We need a folding blade for a two-blade drone propeller that turns clockwise seen from above. The pair should lift 11 kgf at 2,900 rpm with 4 N m, and 22 kgf at 4,100 rpm with 8 N m. The propeller is 36 inches across with 11 inches of pitch.

The blade pivots 48 mm from the shaft on an 8 mm screw, in a bronze bush 12 mm outside and 12 mm long. The hub leaves 12 mm of height for the root between thrust washers. A hub frame ends 17.5 mm inboard of the pivot. The blade must swing past it by about 90° either way, and its flanks then rest on the frame.

The neighbouring propeller's shaft is 1,014 mm away. The blade meets spray, sun and the odd maize leaf, and farmers replace it often. 12,000 a year.

A blade replaced this often should come finished from a mould, so it is injection moulded in glass-filled nylon; only the bush's bore is reamed.

It reaches 409 mm from the pivot, which makes 914 mm over the pair. The chord peaks at 79 mm near the root, which is 76 mm seen from above. The angle falls from 17° there to 6° at the tip, and is about 7.5° at three quarters of the radius, as an 11-inch pitch asks.

Pull governs the root: about 0.11 kg at 0.195 m and 429 rad/s gives 3.9 kN. The eye is 34 mm wide and 12 mm thick. Solid, it would sink and hold voids, so 3 mm slots core it from below. They run along the pull and leave strap-like walls round the bush. The net section averages 18 MPa; the peak at the bore needs a spin test.

The blade rises 1° outward, so that the pull offsets part of the lift's bending. Straight flanks beside the eye meet the folding stop.

The model, in build123d:

```python
"""Propeller blade CW."""

import math
from functools import cache
from build123d import *

SIDES = (1, -1)
DRAFT = 1
RIB_DRAFT = 0.6
EYE_R = 17
EYE_T = 12
BUSH_D = 12
BLADE_ROWS = [(12, 16.2, -16.2, 11.2, 0, 10), (22, 16.2, -16.6, 10.6, 2, 8), (40, 17.6, -21, 9.2, 9, 3), (65, 22, -38, 7, 16, 1.2), (100, 25, -51, 5.6, 17, 1),
              (125, 25, -51, 5.3, 15, 0.9), (150, 24, -48, 5, 13, 0.9), (185, 22.6, -43.6, 4.6, 11, 0.9),
              (220, 21, -39, 4.2, 9.5, 0.9), (300, 17, -29, 3.4, 7.5, 0.9), (360, 13.5, -21, 2.8, 6.5, 0.9), (395, 11, -16, 2.3, 6, 0.9), (409, 6, -11, 1.8, 6, 0.9)]  # blunt edges
CORE_SLOT, CORE_SKIN, CORE_R, CORE_Y, CORE_END = 3, 3.8, 11.7, 3.9, 92  # slots core the thick root out from below
SHANK = 15  # the straight flanks that the holder stops
CAMBER, CONING = 0.045, 1
AIRFOIL = [(0.06, 0.55), (0.16, 0.87), (0.32, 1), (0.55, 0.82), (0.8, 0.42)]  # share of the chord, share of the thickness


def tan(degrees):
    return math.tan(math.radians(degrees))


def box_outline(x0, x1, y0, y1):
    (x0, x1), (y0, y1) = sorted((x0, x1)), sorted((y0, y1))
    return [(x0, y0), (x1, y0), (x1, y1), (x0, y1)]


def post(d, start, end, draft=DRAFT, on=Plane.XY):
    """A round boss or core pin, d across at its free end."""
    with BuildPart(mode=Mode.PRIVATE) as boss:
        with BuildSketch(Plane.XZ):
            Polygon((0, start), (d / 2 + abs(end - start) * tan(draft), start), (d / 2, end), (0, end), align=None)
        revolve(axis=Axis.Z)
    return on.location * boss.part


def blade_skin(row, hand, side):
    """Points of a section's upper (1) or lower (-1) face, or of its mean line (0)."""
    x, lead, trail, thick, angle, land = row
    arch = CAMBER * (lead - trail) * min(1, (x - BLADE_ROWS[0][0]) / 50) ** 2
    rise = (x - BLADE_ROWS[0][0]) * tan(CONING)
    return [(hand * (y := lead + (trail - lead) * c), rise + y * tan(angle) + t * arch + side * (land + t * (thick - land)) / 2) for c, t in [(0, 0), *AIRFOIL, (1, 0)]]


@cache
def blade_form(hand):
    """Along +x from its pivot. hand: 1 turns anticlockwise seen from above, -1 clockwise."""
    with BuildPart(mode=Mode.PRIVATE) as eye:
        with BuildSketch():
            Circle(EYE_R)
            split(bisect_by=Plane.YZ, keep=Keep.BOTTOM)
            Rectangle(SHANK, 2 * EYE_R, align=(Align.MIN, Align.CENTER))
        extrude(amount=EYE_T / 2, taper=DRAFT)
        mirror(about=Plane.XY)
    with BuildPart(mode=Mode.PRIVATE) as wing:
        for row in BLADE_ROWS:
            x, upper, lower = row[0], blade_skin(row, hand, 1), blade_skin(row, hand, -1)
            with BuildSketch(Plane.YZ.offset(x)):
                with BuildLine():
                    Spline(*upper)
                    Line(upper[-1], lower[-1])
                    Spline(*reversed(lower))
                    Line(lower[0], upper[0])
                make_face()
        loft()
        add(eye.part)
    return wing.part


def blade_slot(hand, plan, y):
    """A core blade on this plan. Its straight crests leave a skin under the upper face at y."""
    stations = [0, *[row[0] for row in BLADE_ROWS if SHANK < row[0] < CORE_END], CORE_END + 1]
    crest = [(x, blade_form(hand).find_intersection_points(Axis((x, y, 2 * EYE_T), (0, 0, -1)))[0][0].Z - CORE_SKIN) for x in stations]
    with BuildPart(mode=Mode.PRIVATE) as slot:
        extrude(Pos(0, 0, -EYE_T) * plan, amount=2 * EYE_T, dir=(0, 0, 1), taper=RIB_DRAFT)
        with BuildSketch(Plane.XZ):
            Polygon((-EYE_R, -2 * EYE_T), (CORE_END + 1, -2 * EYE_T), *reversed(crest), (-EYE_R, crest[0][1]), align=None)
        extrude(amount=EYE_R, both=True, mode=Mode.INTERSECT)
    return slot.part


def blade_coring(hand):
    """Slots along the pull, so that the walls between them run round the eye like straps."""
    slots, near, far = [], CORE_Y - CORE_SLOT / 2, CORE_Y + CORE_SLOT / 2
    for side in SIDES:
        with BuildSketch(mode=Mode.PRIVATE) as outer:
            with Locations((CORE_END, 0)):
                SlotCenterToCenter(2 * CORE_END, 2 * CORE_R + CORE_SLOT)
                SlotCenterToCenter(2 * CORE_END, 2 * CORE_R - CORE_SLOT, mode=Mode.SUBTRACT)
            Polygon(*box_outline(-EYE_R, CORE_END, side * CORE_SKIN / 2, side * EYE_R), align=None, mode=Mode.INTERSECT)
        with BuildSketch(mode=Mode.PRIVATE) as inner:
            Polygon(*[(x, side * y) for x, y in [(12, near), (CORE_END, near), (CORE_END, far), (14, far), (7.5, 7), (6.5, 5.5), (9.2, 2)]][::side], align=None)
        slots += [blade_slot(hand, outer.sketch.face(), side * CORE_R), blade_slot(hand, inner.sketch.face(), side * CORE_Y)]
    return slots


hand = -1
reamed = True

with BuildPart() as wing:
    add(blade_form(hand))
    add(blade_coring(hand), mode=Mode.SUBTRACT)
    if reamed:
        Hole(BUSH_D / 2)
    else:
        add([post(BUSH_D - 0.8, side * EYE_T / 2, 0) for side in SIDES], mode=Mode.SUBTRACT)

result = wing.part
```
